This is the wall between box columns in a freezer rack, and also its right end: 4,000 a year.

Datum: the rack's underside and the front edge of its plates. The plates' inner faces are at 0.8 and 398.0 mm height. Their rear lips are 35 mm high, with inner faces 138.9 mm back. The next rack slides on the plates' front edges, so stay 1 mm behind them.

Shelves meet both faces, with undersides at 100.1, 199.1 and 298.1 mm. Their 3 mm pegs sit 7.5 mm higher, 29.85 and 109.85 mm back. At the right end, 3 mm pins through the lips set the wall, 8 mm in from its outer face and 22 mm from top and bottom.

Boxes 133.4 mm square slide in from the front, with up to 3.1 mm side play. The wall must stop the box on its left and leave the rear open. As the end wall it carries a handle on a flat outer face, pulled with 98 N. Service is -86 °C to 121 °C steam.

One folded sheet can be wall, feet and box stop together. It is 0.8 mm 304 stainless, laser cut, with three folds of 0.8 mm inside radius.

All flanges point left, which leaves the right face flat for the handle. The feet are 14 mm wide. After the fold they lap the plates by at least 12 mm, enough for spot welds. Their front ends are ramped 0.5 mm over 2 mm, because a bottom-row box has to ride up on them.

The rear flange is also 14 mm wide and reaches 13.2 mm past the web. With the full 3.1 mm of side play it still overlaps the box by 10 mm, and most of the rear stays open. It lies against both lips, where it is welded. It stops 8 mm short of the rack's top and bottom, so the folds do not meet at the corners.

Six 3.2 mm holes take the shelf pegs from either side. Two more in the rear flange take the pins.

Laser cutting leaves the edges sharp, and hands meet them at the front and rear. So before the wall is welded in, 0.2 mm is ground off its front edges and off the free edge of the rear flange, which is too small to draw. On the feet only the inner edge is ground: the ramps leave 0.3 mm of sheet there, and the outer edge lies on the plate.

The part in OpenSCAD (millimetres):

```openscad
// Upright. Divider or right end. All flanges point to -x. The origin is midway through the web's thickness,
// 69.85 behind the plates' front edges and 199.4 above the rack's underside.

$fn = 96;
eps = 0.01;

ROWS = 4;
HEIGHT = 398.8;
DEPTH = 139.7;
ROW_PITCH = 99;  // cryobox bay, 2 to 5 higher than its box of 3.75 inches
SHEET = 0.8;  // thickness and inside bend radius of uprights and plates
CORNER = 2;  // free corners of all blanks
SETBACK = 1;  // of uprights and shelves behind the plates' front edges, on which the next rack slides
EDGE_BREAK = 0.2;  // ground off the cut edges that hands meet, front and rear; too small to draw
LEAD_IN = 0.5;  // ramp on the front ends of shelf flanges and feet
LEAD_IN_LENGTH = 2;
PILOT = 3.2;  // holes that set the pieces to each other for welding
SHELF_SHEET = 0.6;  // thickness and inside bend radius
PEG_Y = [-40, 40];  // from the middle of the case; a shelf put in backward runs against the box stop
PEG_Z = 7.5;
PIN_X = 8;  // from the case's corners: pilot holes through lip and box stop, pinned for welding
PIN_Z = 22;
UPRIGHT_HEIGHT = HEIGHT - 2 * SHEET;
FRONT_Y = SETBACK - DEPTH / 2;
STOP_Y = DEPTH / 2 - SHEET;  // the box stops lie against the inside of the lips
TRAY_DEPTH = STOP_Y - 2 * SHEET - FRONT_Y;  // of web and shelf, from the front edge to the start of the stop's fold
TRAY_Y = FRONT_Y + TRAY_DEPTH / 2;
FOOT = 14;  // weld flanges, wide enough to lap the plates by 12
STOP = 14;  // rear flange that stops the boxes
STOP_INSET = 8;  // from top and bottom; it leaves the rear corners open to drain
STOP_LENGTH = HEIGHT - 2 * STOP_INSET;
SHELF_Z = [for (i = [1 : ROWS - 1]) (HEIGHT - SHELF_SHEET) / 2 + (i - ROWS / 2) * ROW_PITCH];
PEG_HOLES = [for (z = SHELF_Z, y = PEG_Y) [y, z + PEG_Z - HEIGHT / 2]];

function unit(v) = v / norm(v);
function left(v) = [-v.y, v.x];

// One skin of a folded sheet, with bends of radius r
function skin(thickness, outside, r) =
    let (n = len(outside), inset = 2 * thickness - r)
    concat(
        [outside[0] + inset * left(unit(outside[1] - outside[0]))],
        [for (i = [1 : n - 2])
            let (u = unit(outside[i] - outside[i - 1]),
                 centre = outside[i] + 2 * thickness * (left(u) - u))
            for (a = [0 : 360 / $fn : 90])
                centre + r * (sin(a) * u - cos(a) * left(u))],
        [outside[n - 1] + inset * left(unit(outside[n - 1] - outside[n - 2]))]
    );

// Section of sheet folded at right angles to a radius of one thickness, from its outside corners, anticlockwise
module folded(thickness, outside) {
    outer = skin(thickness, outside, 2 * thickness);
    inner = skin(thickness, outside, thickness);
    polygon(concat(outer, [for (i = [len(inner) - 1 : -1 : 0]) inner[i]]));
}

// Cutter that rounds a corner at the origin, with the sheet towards -x and -y
module corner_cut(r) {
    translate([-r, -r])
        difference() {
            square(r + eps);
            circle(r);
        }
}

// Sheet with two upturned flanges, ramped at the front. The origin is the middle of its underside.
module tray(width, flange, thickness) {
    side = width / 2;
    front = -TRAY_DEPTH / 2;
    difference() {
        rotate([90, 0, 0])
            linear_extrude(TRAY_DEPTH, center = true)
                folded(thickness, [[-side, flange], [-side, 0], [side, 0], [side, flange]]);

        // Free corners of the flanges
        for (s = [0, 1])
            mirror([0, s, 0])
                translate([0, TRAY_DEPTH / 2, flange])
                    rotate([90, 0, 90])
                        linear_extrude(width + 2 * eps, center = true)
                            corner_cut(CORNER);

        // Ramps, rounded at the floor like the bends
        for (s = [0, 1])
            mirror([s, 0, 0])
                translate([side - thickness, front + LEAD_IN_LENGTH, thickness])
                    rotate([0, 0, atan(LEAD_IN / LEAD_IN_LENGTH)])
                        rotate([90, 0, 0])
                            linear_extrude(4 * LEAD_IN_LENGTH, center = true)
                                hull() {
                                    translate([-thickness, thickness]) circle(thickness);
                                    translate([-3 * thickness, 0]) square(thickness);
                                    translate([-3 * thickness, flange - thickness])
                                        square([3 * thickness, thickness]);
                                }
    }
}

back = SHEET / 2;

module box_stop() {
    difference() {
        linear_extrude(STOP_LENGTH, center = true)
            folded(SHEET, [[back, 0], [back, STOP_Y], [back - STOP, STOP_Y]]);
        for (s = [0, 1])
            mirror([0, 0, s])
                translate([back - STOP, STOP_Y - SHEET / 2, STOP_LENGTH / 2])
                    rotate([90, 0, 180])
                        linear_extrude(2 * SHEET, center = true)
                            corner_cut(CORNER);
    }
}

difference() {
    union() {
        // Web with a weld flange at each end
        translate([back, TRAY_Y, 0])
            rotate([0, -90, 0])
                tray(UPRIGHT_HEIGHT, FOOT, SHEET);
        box_stop();
    }

    // Pilot holes for the shelves and for the plates
    for (p = PEG_HOLES)
        translate([0, p[0], p[1]])
            rotate([0, 90, 0])
                cylinder(d = PILOT, h = 2 * SHEET, center = true);
    for (z = [-1, 1] * (HEIGHT / 2 - PIN_Z))
        translate([back - PIN_X, STOP_Y - SHEET / 2, z])
            rotate([90, 0, 0])
                cylinder(d = PILOT, h = 2 * SHEET, center = true);
}
```
